Please design the removable plug that carries two electrical feedthroughs into a vacuum cell. Zero is the metal seat in the body; up is the air side.

The plug enters through an M15 x 1 thread into a 14 mm bore. Below the seat are an O-ring gland, 11 mm across and 1.15 deep, and then a 7.5 mm throat down to 3 mm. The O-ring is 7 x 1.5. A 2 mm dowel, its axis 1.25 above the seat, points in along Y with its tip 5.7 from the centre; it stops rotation. A flat washer presses from above with 1,300 N, anywhere from 2.3 to 3 mm up, clear of the dowel.

The feedthroughs are catalogue weld-in types at X = ±1.8: Kovar eyelets 2.48 x 5 with a 3.2 mm flange on the air side and glass in the upper 2.5 mm. It must be helium-tight and hold 9 bar. 2,000 a year.

The eyelets are welded in, so the plug is 304L, whose low carbon suits a weld that must stay leak-tight. It is turned with the sealing face outward, then keyed, drilled and reamed.

The disc is 13.9 x 2.5 mm, a sliding fit in the 14 mm bore. Below it a nose, 7.2 mm across, stretches the O-ring slightly and keeps it from being drawn inward. The nose is 2.5 mm long and stops 0.5 mm above the throat's floor, so the gland stays vented.

Disc and nose together match the eyelet's 5 mm. The weld can then go at the lower end, 2.5 mm from the glass. The two 2.5 mm holes leave 1.1 mm between them and 0.55 mm to the nose's side.

The keyway is 2.1 mm wide. Its floor lies 5.6 mm from the centre, just outside the gland's 5.5 mm radius, so it never cuts the face that the O-ring seals on.

The part in OpenSCAD (millimetres):

```openscad
// Header.

$fn = 96;

PLAY = 0.1;
LEAD_STEP = 0.2;
SEAT_D = 14;
DOWEL_D = 2;
DOWEL_L = 6;
DOWEL_TIP = 5.7;
HEADER_T = 2.5;
HEADER_NOSE = 2.5;  // the nose carries the O-ring
NOSE_D = 7.2;
EYELET_HOLE = 2.5;
PIN_X = 1.8;
KEYWAY_W = DOWEL_D + PLAY;
KEYWAY_FLOOR = DOWEL_TIP - PLAY;
PIN_PLACES = [[-PIN_X, 0], [PIN_X, 0]];
eps = 0.01;

module body() {
    r = (SEAT_D - PLAY) / 2;
    nose_r = NOSE_D / 2;
    rotate_extrude()
        polygon([
            [0, -HEADER_NOSE],
            [nose_r - LEAD_STEP, -HEADER_NOSE],
            [nose_r, -HEADER_NOSE + LEAD_STEP],
            [nose_r, 0],
            [r - LEAD_STEP, 0],
            [r, LEAD_STEP],
            [r, HEADER_T - LEAD_STEP],
            [r - LEAD_STEP, HEADER_T],
            [0, HEADER_T]
        ]);
}

module header() {
    difference() {
        body();
        for (p = PIN_PLACES)
            translate([p[0], p[1], -HEADER_NOSE - eps])
                cylinder(d = EYELET_HOLE, h = HEADER_NOSE + HEADER_T + 2 * eps);
        translate([-KEYWAY_W / 2, KEYWAY_FLOOR, -eps])
            cube([KEYWAY_W, DOWEL_L, HEADER_T + 2 * eps]);
    }
}

header();
```
